In the line tensioner of a hand orthosis, a slider must run 40 mm without cocking while springs and lines pull it unevenly with up to 6 N; this part guides its foot, 31.8 mm wide, 30 mm long and 3.7 mm high, and ends its rearward travel. From the middle of the underside's front edge, it sits on a nylon plate with 3.8 mm pegs at x 55, y ±12, standing 2.7 mm up, and is held by M3 cap screws at x 8 and 78, y ±12. A 90 x 48 mm rail frame covers it, with M3 screws at x 63.5, y ±20 and x 85, y 0, and 3 mm dowels at x 85, y ±18. An M5 screw in the front face at y 18.5, height 6.2 mm, carries the front stop. Ten are needed a year, for use against a sweaty hand.

The foot needs a close running fit, so I mill the base from 6061 and anodise it. The channel is 32 mm wide, 0.1 mm a side over the foot, and 4 mm deep. It is 70 mm long: 30 for the foot plus 40 of travel, so its shoulders are the rear stop. Round reliefs in the corners let the foot meet those shoulders squarely. A narrower tail, 14 mm wide, carries on to x 80.

Height follows from the stack at the front screws. Their heads sit at 5.3 mm and end at 8.3, just under the channel floor at 8.7, so the foot passes over them. With the channel that makes 12.7 mm, which is half-inch bar. The dowel holes are a press fit at 2.98 mm, while the peg holes are 4.2 mm, loose enough for a sintered peg.

The part in CadQuery (millimetres):

```python
"""Block base."""

import cadquery as cq

PEG_X = 55
PEG_Y = 12
PEG_HOLE_D = 4.2
PEGS = [(PEG_X, side * PEG_Y) for side in (-1, 1)]
BLOCK_L = 90
BLOCK_W = 48
BASE_H = 12.7
POST_L = 10
CHANNEL_W, CHANNEL_H = 32, 4
CHANNEL_TAIL_W, CHANNEL_CORNER_R, RELIEF_W = 14, 3.5, 5
FOOT_L = 30  # the channel's walls guide the long foot, so that a one-sided pull can't cock the slider
SLIDER_TRAVEL = 40  # takes up the lines from the fist to nearly straight fingers
CHANNEL_L = FOOT_L + SLIDER_TRAVEL
M3 = 3
M3_CLEAR = 3.4
RAIL_SCREW_X = 63.5
RAIL_SCREW_Y = 20
POST_SCREW_X = BLOCK_L - POST_L / 2
MOUNT_XS = (8, 78)
MOUNT_Y = 12
MOUNT_CBORE_D = 6
MOUNT_SEAT_Z = 5.3
DOWEL_Y = 18
DOWEL_PRESS_D = 2.98
STOP_Y = 18.5
STOP_Z = 6.2
STOP_D = 5
STOP_HOLE_L = 12  # this screw and those of the rail frame sit in thread locker
MOUNTS = [(x, side * MOUNT_Y) for x in MOUNT_XS for side in (-1, 1)]
RAIL_SCREWS = [(RAIL_SCREW_X, side * RAIL_SCREW_Y) for side in (-1, 1)]
DOWELS = [(POST_SCREW_X, side * DOWEL_Y) for side in (-1, 1)]

base = (
    cq.Workplane("XY")
    .box(BLOCK_L, BLOCK_W, BASE_H, centered=(False, True, False))
    .faces(">Z")
    .workplane(origin=(0, 0, 0))
    # channel for the slider's foot; its shoulders are the rear stop
    .moveTo(0, 0)
    .lineTo(0, CHANNEL_W / 2)
    .lineTo(CHANNEL_L, CHANNEL_W / 2)
    .threePointArc(
        (CHANNEL_L + RELIEF_W / 2, (CHANNEL_W - RELIEF_W) / 2),
        (CHANNEL_L, CHANNEL_W / 2 - RELIEF_W),
    )
    .lineTo(CHANNEL_L, CHANNEL_TAIL_W / 2)
    .lineTo(BLOCK_L - POST_L - CHANNEL_CORNER_R, CHANNEL_TAIL_W / 2)
    .tangentArcPoint(
        (BLOCK_L - POST_L, CHANNEL_TAIL_W / 2 - CHANNEL_CORNER_R), relative=False
    )
    .lineTo(BLOCK_L - POST_L, 0)
    .mirrorX()
    .cutBlind(-CHANNEL_H)
    .pushPoints(MOUNTS)
    .cboreHole(M3_CLEAR, MOUNT_CBORE_D, BASE_H - MOUNT_SEAT_Z)
    .pushPoints(PEGS)
    .hole(PEG_HOLE_D)
    .pushPoints([*RAIL_SCREWS, (POST_SCREW_X, 0)])
    .hole(M3)
    .pushPoints(DOWELS)
    .hole(DOWEL_PRESS_D)
    .copyWorkplane(cq.Workplane("YZ", origin=(0, STOP_Y, STOP_Z)))
    .circle(STOP_D / 2)
    .cutBlind(STOP_HOLE_L)
)

result = base
```
